A bought fibre adapter sits in a metal port body and must be held there without play against a 50 N push along its axis from a plug. Measured along the axis from the rear face of the adapter's flange, which stands 0.05 mm proud of its pocket, the adapter's body is 12.8 x 9.3 mm and runs 13 mm back, and the flange sticks out 1.1 mm beyond each 9.3 mm side; the port's bore round it is 19.5 mm across at the flange and widens evenly to 20 mm at its open end, 13.5 mm back. A 0.4 mm fillet fills the corner between the bore and the metal round the flange, and the retainer must clear it. Two tapping screws, 2 x 8 mm with 3.8 mm heads, enter pilot holes 6.75 mm either side of the axis, next to the body's long sides, and fibre plugs with finger levers go in from the open end; 140,000 a year are needed, for -20 to +70 °C.

The push comes through two narrow lugs, while the screws sit a quarter turn away from them. A flat washer would have to carry the load past the corners of the adapter's window, where only about 1.7 mm of floor is left. So the retainer is a cup: its 0.8 mm wall stands on those corners and stiffens them.

The floor is 1.5 mm thick, with a 13 x 9.5 mm window that slides over the body and lines up the screw holes. It bears on about 1 mm of each lug, 18.6 mm² in all, or 2.7 MPa at 50 N. The screws then reach 6.5 mm beyond the floor. Because the flange stands proud, they clamp it before the floor can touch the metal round it.

The cup is 19.2 mm across at the floor and widens with 1° of draft, like the bore, so it clears by about 0.16 mm all along. It leaves 17.6 mm inside for plugs and levers. PA6, injection moulded with a straight pull, is tough enough for the thin wall. Its bending under 50 N should be tested.

CAD program (CadQuery, mm):

```python
"""Adapter retainer. z = 0 bears on the adapter's flange."""

import cadquery as cq

DRAFT = 1
PLAY = 0.2
BREAK = 0.5
WEB_R = 0.4
BODY_W = 12.8
BODY_H = 9.3
RETAINER_D, RETAINER_L, RETAINER_FLOOR, RETAINER_WALL = 19.2, 13.2, 1.5, 0.8
TAPPER_X = 6.75
TAPPER_HOLE = 2.3
TAPPERS = [(-TAPPER_X, 0), (TAPPER_X, 0)]

bore = (
    cq.Workplane("XY")
    .workplane(offset=RETAINER_FLOOR)
    .circle(RETAINER_D / 2 - RETAINER_WALL)
    .extrude(RETAINER_L, taper=-DRAFT)
)
body_opening = (
    cq.Workplane("XY")
    .rect(BODY_H + PLAY, BODY_W + PLAY)
    .extrude(RETAINER_FLOOR)
    .edges("|Z")
    .fillet(BREAK)
)
tapper_holes = (
    cq.Workplane("XY")
    .pushPoints(TAPPERS)
    .circle(TAPPER_HOLE / 2)
    .extrude(RETAINER_FLOOR)
)

retainer = (
    cq.Workplane("XY")
    .circle(RETAINER_D / 2)
    .extrude(RETAINER_L, taper=-DRAFT)
    .faces("<Z")
    .edges()
    .chamfer(WEB_R)
    .cut(bore)
    .cut(body_opening)
    .cut(tapper_holes)
)

result = retainer
```
